This part closes the sealed chassis of a robotic mower and carries its outer shell. x counts back from the drive axle, y from the centre, z up from the tub's rim, in mm.
- Tub: flat rim from x -127 to 377, with a 3 mm sponge cord in a 2 mm groove. 3.9 mm screws at (-131, ±50), (-50, ±121), (50, ±121), (165, ±151), (238, ±151), (321, ±113), (381, ±30).
- Shell: 8 mm bosses stand at (-84, ±124, 10), (84, ±126, 47), (338, ±91, 49), screwed from below. Its length scatters by 1 mm.
- A 12 mm shaft turns at (198, 0) and passes out. Its 15 mm shoulder, at z 52.3, must be kept down.
- Stop magnets sink to z 37 at (44, ±30); their sensors go underneath.
- Inside, the blade motor's cup, 66 mm across at (136, 0), rises to z 51; its lift arms run back from it and reach y ±47.
- M8 sockets at (14, ±62) and (76, ±62); antenna at (318, 0), screws at y ±30.
- Vented, IPX5; 60,000 a year.

The cover has to seal, carry the shell and let a shaft through. It is moulded in PC-ABS with 3 mm walls.

A flat flange presses the cord to 2 mm, and a lip reaches 3 mm into the tub. The roof rises in steps: 16 mm in front, 36 mm under the stop magnets, so they clear it by 1 mm, and 57 mm over the blade motor's cup, which it clears by 3 mm, and round the shaft. There a 22 mm recess takes a lip seal, and the boss beneath it ends 0.2 mm above the shaft's shoulder.

The shell's six hollow posts stand outside the seal line, so their screws open no way for water. One middle post has a round hole and a round collar; the other holes are slots that point at it and allow 1 mm each way. The opposite middle post has an oblong collar that only stops the shell from turning. Screw holes for sensors and antenna are blind.

The part in build123d (millimetres):

```python
"""Chassis cover. Here z counts from the ground; the tub's rim is at SPLIT_Z."""

import math
from build123d import *

WALL = 3.0
DRAFT, FINE_DRAFT = 0.7, 0.55
ROUND = 1.5
BOSS, PILOT, CLEAR = 8.0, 3.1, 4.4  # for 3.9 mm thread-forming screws
SMALL_BOSS = 6.0
SMALL_PILOT = 2.3
PILOT_DEPTH, SMALL_DEPTH = 11.5, 8.6
SIDES = (-1, 1)
SHELL_POSTS = [(-84, 124, 164), (84, 126, 201), (338, 91, 203)]  # where the shell stands on the cover
POST_D, POST_BORE, POST_SHIFT = 14, 9.6, 1.0  # the left middle post locates the shell, and the others let it shrink this far each way
BUTTON_X = 44
BUTTON_MAGNET_Y = 30
BUMPER_MAGNET, BUMPER_MAGNET_LEAD = (-78, 98), 2.5  # at rest the magnet stands this far behind its sensor
SPLIT_Z = 154
FLOOR_Z = 114
TUB_PLAN = [(-122, 112, 30), (108, 112, 20), (142, 143, 20), (308, 143, 18), (318, 62, 12), (372, 62, 20)]
FLANGE = 5
COVER_SCREWS = [(-131, 50), (-50, 121), (50, 121), (165, 151), (238, 151), (321, 113), (381, 30)]
BROW_PLAN, BROW_Z = [(-90, 68, 14), (0, 68, 14)], 170
DOME_PLAN, DOME_Z = [(-18, 78, 14), (286, 78, 14), (298, 42, 10), (354, 42, 14)], 190
HOOD_PLAN, HOOD_Z = [(92, 55, 14), (229, 55, 14)], 211
HALL_REACH = 28
HALL_PEG = 6.5
HALL_GAP = 2.5
STEM_MAGNET = (6, 3)
ANTENNA_X = 318
ANTENNA_SCREW_Y = 30
GROMMET_HOLE = 8.0
BREATHER_AT = (260, 56, DOME_Z)
PORTS = {"camera": (14, -62, -1, 5), "charge": (14, 62, -1, 4), "keypad": (76, -62, 1, 8), "rain": (76, 62, 1, 3)}
PORT_D = 8
CASTER_X = 284
CASTER_Y = 127
STEM_TOP = 129
CAM_X = 198
CAM_SHAFT = 12


def paired(spots):
    """Each spot and its twin on the other side."""
    return [(x, side * y, *rest) for x, y, *rest in spots for side in SIDES]


def lean(height, draft=DRAFT):
    return abs(height) * math.tan(math.radians(draft))


def whole(half):
    """All corners of a plan, clockwise, from those of its right half."""
    return [*half, *((x, -y, r) for x, y, r in reversed(half))]


def outline(corners, z=0.0, grow=0.0):
    """A closed line through clockwise corners (x, y, radius), moved outward by grow."""
    spots, bends = [Vector(x, y, z) for x, y, _ in corners], []
    for k, (spot, corner) in enumerate(zip(spots, corners)):
        come, go = (spot - spots[k - 1]).normalized(), (spots[(k + 1) % len(spots)] - spot).normalized()
        left, right = Vector(-come.Y, come.X), Vector(-go.Y, go.X)
        spot += (left + right) * (grow / (1 + left.dot(right)))
        turn = math.atan2(go.cross(come).Z, come.dot(go))
        radius = max(corner[2] + grow * math.copysign(1, turn), 0.3) if corner[2] else 0
        reach = radius * math.tan(abs(turn) / 2)
        bends.append((spot - come * reach, spot + (go - come).normalized() * radius * (1 / math.cos(turn / 2) - 1), spot + go * reach))
    edges = []
    for bend, following in zip(bends, bends[1:] + bends[:1]):
        if bend[0] != bend[2]:
            edges.append(Edge.make_three_point_arc(*bend))
        edges.append(Edge.make_line(bend[2], following[0]))
    return Wire(edges)


def tiers(*levels):
    """A solid with straight flanks through levels (half plan, z, grow)."""
    return Solid.make_loft([outline(whole(half), z, grow) for half, z, grow in levels], ruled=True)


def drafted(half, wide, narrow, grow=0.0, draft=DRAFT):
    """A plan that is true at the height wide and leans in toward narrow."""
    return tiers((half, wide, grow), (half, narrow, grow - lean(wide - narrow, draft)))


def top_face(body):
    """The largest face that looks up."""
    return max((face for face in body.faces() if face.normal_at().Z > 0.5), key=lambda face: face.area)


def round_top(body, radius):
    return body.fillet(radius, top_face(body).edges())


def inner_edges(body, *heights):
    """Where walls and bosses stand on the level faces at these heights."""
    level = [face for face in body.faces().filter_by(Plane.XY) if any(abs(face.center().Z - z) < 0.01 for z in heights)]
    return ShapeList(edge for face in level for wire in face.inner_wires() for edge in wire.edges())


def brick(x0, x1, y0, y1, z0, z1):
    return Solid.make_box(abs(x1 - x0), abs(y1 - y0), abs(z1 - z0), Plane((min(x0, x1), min(y0, y1), min(z0, z1))))


def rod(start, end, d, end_d=None):
    way = Vector(end) - Vector(start)
    plane = Plane(start, z_dir=way)
    return Solid.make_cone(d / 2, end_d / 2, way.length, plane) if end_d else Solid.make_cylinder(d / 2, way.length, plane)


def post(x, y, z0, z1, d):
    return rod((x, y, z0), (x, y, z1), d)


def stud(x, y, root, tip, d):
    """A drafted boss or core, d across at its tip."""
    return rod((x, y, root), (x, y, tip), d + 2 * lean(tip - root), d)


def pilot(x, y, mouth, end, d=PILOT):
    """A cored hole, d across at its mouth."""
    return rod((x, y, mouth), (x, y, end), d, d - 2 * lean(end - mouth, FINE_DRAFT))


def rib(a, b, root, tip, thick=1.6):
    """A drafted rib from a to b in plan, thick at its tip."""
    along = (Vector(b) - Vector(a)).normalized() * (thick / 2)
    side = Vector(-along.Y, along.X)
    corners = [(p.X, p.Y, 0) for p in (Vector(a) - along + side, Vector(b) + along + side, Vector(b) + along - side, Vector(a) - along - side)]
    return Solid.make_loft([outline(corners, root, lean(tip - root)), outline(corners, tip)], ruled=True)


def turned(profile):
    """A half section (r, z), swung about z."""
    return Solid.revolve(Face(Wire.make_polygon([(r, 0, z) for r, z in profile])), 360, Axis.Z)


def slot(x0, x1, y, z0, z1, wide):
    return brick(x0, x1, y - wide / 2, y + wide / 2, z0, z1).fuse(post(x0, y, z0, z1, wide), post(x1, y, z0, z1, wide))


STEM_MAGNET_Z = STEM_TOP + STEM_MAGNET[1]


def hall_places():
    """The sensor boards at the bumper, the casters and the stop button; +x of each points to its magnet."""
    return [*(Pos(BUMPER_MAGNET[0] - BUMPER_MAGNET_LEAD + HALL_REACH, side * BUMPER_MAGNET[1], FLOOR_Z + WALL + HALL_GAP) * Rot(0, 0, 180) for side in SIDES),
            *(Pos(CASTER_X, side * (CASTER_Y - HALL_REACH), STEM_MAGNET_Z + 4.7) * Rot(0, 0, side * 90) for side in SIDES),
            *(Pos(BUTTON_X - HALL_REACH, side * BUTTON_MAGNET_Y, DOME_Z - WALL - HALL_GAP) * Rot(180, 0, 0) for side in SIDES)]


def hall_seat(deep):
    """Boss, rest and clocking peg under a sensor board."""
    return stud(0, 0, -deep, 0, SMALL_BOSS).fuse(rib((2, 0), (HALL_PEG, 0), -deep, 0, 2.4), post(HALL_PEG, 0, 0, 2, 1.9))


def hall_stub():
    """Carries the boss on beyond the wall, so that its hole stays blind."""
    return stud(0, 0, -HALL_GAP - 1, -SMALL_DEPTH - 2, SMALL_BOSS)


def on_wall(x, y):
    """The spot on the tub's wall that is nearest to x, y."""
    return tuple(outline(whole(TUB_PLAN), 0, -1.5).closest_points(Vector(x, y))[0])[:2]


def cover_domes(wall=0.0):
    """Brow, dome and hood, or the rooms wall inside them, each with its shoulder rounded."""
    return [round_top(tiers((plan, SPLIT_Z - bool(wall), -wall), (plan, z - wall, -wall - lean(z - SPLIT_Z, 2))), ROUND + WALL - wall) for plan, z in ((BROW_PLAN, BROW_Z), (DOME_PLAN, DOME_Z), (HOOD_PLAN, HOOD_Z))]


def shell_collar(shift):
    """Takes a boss of the shell, with a lead-in. With a shift it is oblong along y, and only keeps the shell from turning."""
    r, high = BOSS / 2, 2.5
    flank = [(0.15, 0), (0.2, 1.2), (1, high)]
    oblong = [(-r, r + shift, r - 0.2), (r, r + shift, r - 0.2)]
    seat = tiers(*((oblong, z, more) for more, z in flank)) if shift else turned([(0, 0), *((r + more, z) for more, z in flank), (0, high)])
    return rod((0, 0, 0), (0, 0, high), POST_D, POST_D - 0.1).cut(seat)


def shell_screw_hole(x, y, z):
    """Round in the post that locates the shell, and in the others a slot that points at it."""
    away = Vector(x, y) - Vector(paired(SHELL_POSTS[1:2])[0][:2])
    if not away.length:
        return post(x, y, z - WALL, z, CLEAR)
    return Pos(x, y) * slot(-POST_SHIFT, POST_SHIFT, 0, z - WALL, z, CLEAR).rotate(Axis.Z, math.degrees(math.atan2(away.Y, away.X)))


top, roof = SPLIT_Z + WALL, DOME_Z - WALL
with BuildPart() as cover:
    add([drafted(TUB_PLAN, SPLIT_Z, top, FLANGE), *cover_domes()])
    fillet(inner_edges(cover.part, top, DOME_Z), ROUND)
    solid = [stud(x, y, SPLIT_Z, top, 13) for x, y in paired(COVER_SCREWS)]
    holes = [post(x, y, SPLIT_Z, top, CLEAR) for x, y in paired(COVER_SCREWS)]
    for x, y, z in paired(SHELL_POSTS):
        solid += [stud(x, y, SPLIT_Z, z, POST_D), rib((x, y), on_wall(x, y), SPLIT_Z, top, POST_D + 2), rib((x, y), (x, y * 0.6 if x > 0 else y * 0.8), top - 1, min(z - 2, top + 12), 2)]
        holes += [stud(x, y, SPLIT_Z, z - WALL, POST_BORE), shell_screw_hole(x, y, z)]
    solid += [Pos(*spot) * shell_collar(shift) for spot, shift in zip(paired(SHELL_POSTS[1:2]), (0, POST_SHIFT))]
    solid += [rib((x, y), (x, math.copysign(130, y)), top - 1, top + 6) for x, y in paired([(165, 77), (205, 77), (245, 77)])]
    add(solid)
    add(cover_domes(WALL), mode=Mode.SUBTRACT)
    # a lip that enters the tub, the seat of the cam's seal, and bosses for the antenna and the stop sensors
    lip = drafted(TUB_PLAN, SPLIT_Z + 1, SPLIT_Z - 3, -WALL - 0.4).cut(tiers((TUB_PLAN, SPLIT_Z - 4, -WALL - 2.2), (TUB_PLAN, SPLIT_Z + 2, -WALL - 2.4)))
    add([lip, post(CAM_X, 0, HOOD_Z - 4.5, HOOD_Z + 1, 27), *(place * boss for place in hall_places()[4:] for boss in (hall_seat(HALL_GAP + 1), hall_stub())),
         *(stud(x, y, roof + 1, roof - 10, BOSS) for x, y in paired([(ANTENNA_X, ANTENNA_SCREW_Y)]))])
    holes += [post(CAM_X, 0, HOOD_Z - 3, HOOD_Z + 1, 22), post(CAM_X, 0, HOOD_Z - 5, HOOD_Z, CAM_SHAFT + 0.5), *(place * pilot(0, 0, 0, -SMALL_DEPTH, SMALL_PILOT) for place in hall_places()[4:])]
    holes += [pilot(x, y, DOME_Z, DOME_Z - PILOT_DEPTH) for x, y in paired([(ANTENNA_X, ANTENNA_SCREW_Y)])]
    holes += [post(x, y, roof, DOME_Z, GROMMET_HOLE) for x, y, *_ in ((ANTENNA_X, 0), BREATHER_AT)] + [post(x, y, roof, DOME_Z, PORT_D + 0.2) for x, y, *_ in PORTS.values()]
    add(holes, mode=Mode.SUBTRACT)

result = cover.part
```
